This part closes the output side of a crossed roller bearing in a robot joint and carries the output's shaft seal. The datum is the rollers' centre plane; distances run outward.

- 38 rollers, 5 mm thick, lie on a 61 mm circle at the datum, leaning 45° in turn. One may press with 680 N.
- The bearing's other half ends at the datum, 85 mm across. On a 78.5 mm circle it has sixteen holes for M3 screws every 22.5°, M3 threads at 56.25° and every 90° on, and 3 mm dowels at 11.25° and 191.25° that stand 4 mm proud. A groove in its face, from 70.5 to 73.5 mm across, holds an O-ring 71 x 1, which this part's flat face must close.
- The output ring turns inside: 60 mm across up to 4 mm, then 48 mm.
- The seal is 48 x 64 x 5, with its outer face at 10 mm.
- A loose guard ring of 68.2 mm bore, with a 0.5 mm chamfer at its inner end, must pass over the seal's seat and lie flat under the screws' heads.
- Grease inside, up to 70 °C; 2,000 needed yearly.

The part is half a raceway and half a seal housing, and the raceway decides the steel: 100Cr6, hardened through and ground after turning.

The flange is 4.5 mm thick. That holds the 45° flank, which runs 3 mm deep from 68 mm diameter to the 62 mm bore, and it takes the dowels' 4 mm.

A boss 68 mm across and 5.5 mm high carries the seal in a 64 mm bore, 5 mm deep. Its wall is 2 mm, and it passes the guard ring with 0.1 mm all round. The step from 64 down to 62 mm is the stop that the seal is pressed against.

Twenty 3.4 mm holes pass the sixteen housing screws and the four that tie the bearing's halves together. The two 3 mm dowel holes are ground true to the raceway, because any shift between the halves would put a step between the flanks.

The model, in build123d:

```python
"""Cup seal ring. One half of the bearing's split outer ring, with the seat of the output seal.

The rollers' centre plane lies at z = -36, and outward, here called the rear, is -Z.
"""

import math
from build123d import *

BREAK, CHAMFER, ROOT = 0.3, 0.5, 0.5  # ROOT: the radius of an inside corner
SINK = 0.4
CLEAR = {3: 3.4, 4: 4.5, 5: 5.5, 6: 6.6}  # ISO 273
DOWEL = 3
RACE_GAP = 0.5  # from the rollers' circle to each ring
BODY_D = 85
CUP_RACE_D = 61
CUP_ROLLER = 5
CUP_RACE_Z = -36
SEAL_RING_Z = -40.5
SEAL_BOSS_Z = -46
SEAL_BOSS_D, OUTPUT_SEAL = 68, (48, 64, 5)  # shaft, bore, width
RING_PCD = 78.5
RING_SCREWS = 16
TIE_SCREWS = 4
TIE_ANGLE = 56.25
RING_DOWELS = 2
RING_DOWEL_ANGLE = 11.25
CUP_RING_BORE = CUP_RACE_D + 2 * RACE_GAP
CUP_RACE_ROOT, CUP_FLANK = CUP_RACE_D + CUP_ROLLER * math.sqrt(2), CUP_ROLLER / math.sqrt(2) - RACE_GAP
CUP_SEAL_RING = [
    (CUP_RACE_ROOT, CUP_RACE_Z), (BODY_D, CUP_RACE_Z, BREAK), (BODY_D, SEAL_RING_Z, CHAMFER), (SEAL_BOSS_D, SEAL_RING_Z, -ROOT),
    (SEAL_BOSS_D, SEAL_BOSS_Z, BREAK), (OUTPUT_SEAL[1], SEAL_BOSS_Z, BREAK), (OUTPUT_SEAL[1], SEAL_BOSS_Z + OUTPUT_SEAL[2]),
    (CUP_RING_BORE, SEAL_BOSS_Z + OUTPUT_SEAL[2]), (CUP_RING_BORE, CUP_RACE_Z - CUP_FLANK)]


def outline(corners):
    """A half section as (radius, level, bend) points; bend is the radius of the arc that leads to the point, + if it turns left."""
    spots, points = [Vector(d / 2, z) for d, z, *_ in corners], []
    for k, (here, (_, _, *edge)) in enumerate(zip(spots, corners)):
        back, ahead = (spots[k - 1] - here).normalized(), (spots[(k + 1) % len(spots)] - here).normalized()
        if not edge:
            points.append((here.X, here.Y, 0))
            continue
        radius = max(-edge[0], 0)
        leg = radius / math.tan(math.radians(back.get_angle(ahead) / 2)) if radius else edge[0]
        start, end = here + back * leg, here + ahead * leg
        points += [(start.X, start.Y, 0), (end.X, end.Y, math.copysign(radius, ahead.cross(back).Z))]
    return points


def section(corners):
    """That half section as a sketch in the XZ plane."""
    points = outline(corners)
    with BuildSketch(Plane.XZ) as half:
        with BuildLine():
            for start, (*end, bend) in zip(points[-1:] + points, points):
                if bend:
                    RadiusArc(start[:2], tuple(end), -bend)
                elif math.dist(start[:2], end) > 1e-6:
                    Line(start[:2], tuple(end))
        make_face()
    return half.sketch


def polar(radius, degrees):
    return radius * math.cos(math.radians(degrees)), radius * math.sin(math.radians(degrees))


def bolt_circle(pcd, count, start=0):
    return [polar(pcd / 2, start + 360 * k / count) for k in range(count)]


def on_face(level, spots, way=1):
    """Places for holes in the face at that level; way is -1 on a face that looks to the rear."""
    return [Location((x, y, level), (0 if way > 0 else 180, 0, 0)) for x, y in spots]


RING_SPOTS, TIE_SPOTS = bolt_circle(RING_PCD, RING_SCREWS), bolt_circle(RING_PCD, TIE_SCREWS, TIE_ANGLE)
RING_DOWEL_SPOTS = bolt_circle(RING_PCD, RING_DOWELS, RING_DOWEL_ANGLE)

with BuildPart() as ring:
    revolve(section(CUP_SEAL_RING), Axis.Z)
    with Locations(on_face(CUP_RACE_Z, RING_SPOTS + TIE_SPOTS)):
        Hole(CLEAR[3] / 2)
    with Locations(on_face(CUP_RACE_Z, RING_DOWEL_SPOTS)):
        CounterSinkHole(DOWEL / 2, (DOWEL + SINK) / 2, counter_sink_angle=90)

result = ring.part
```
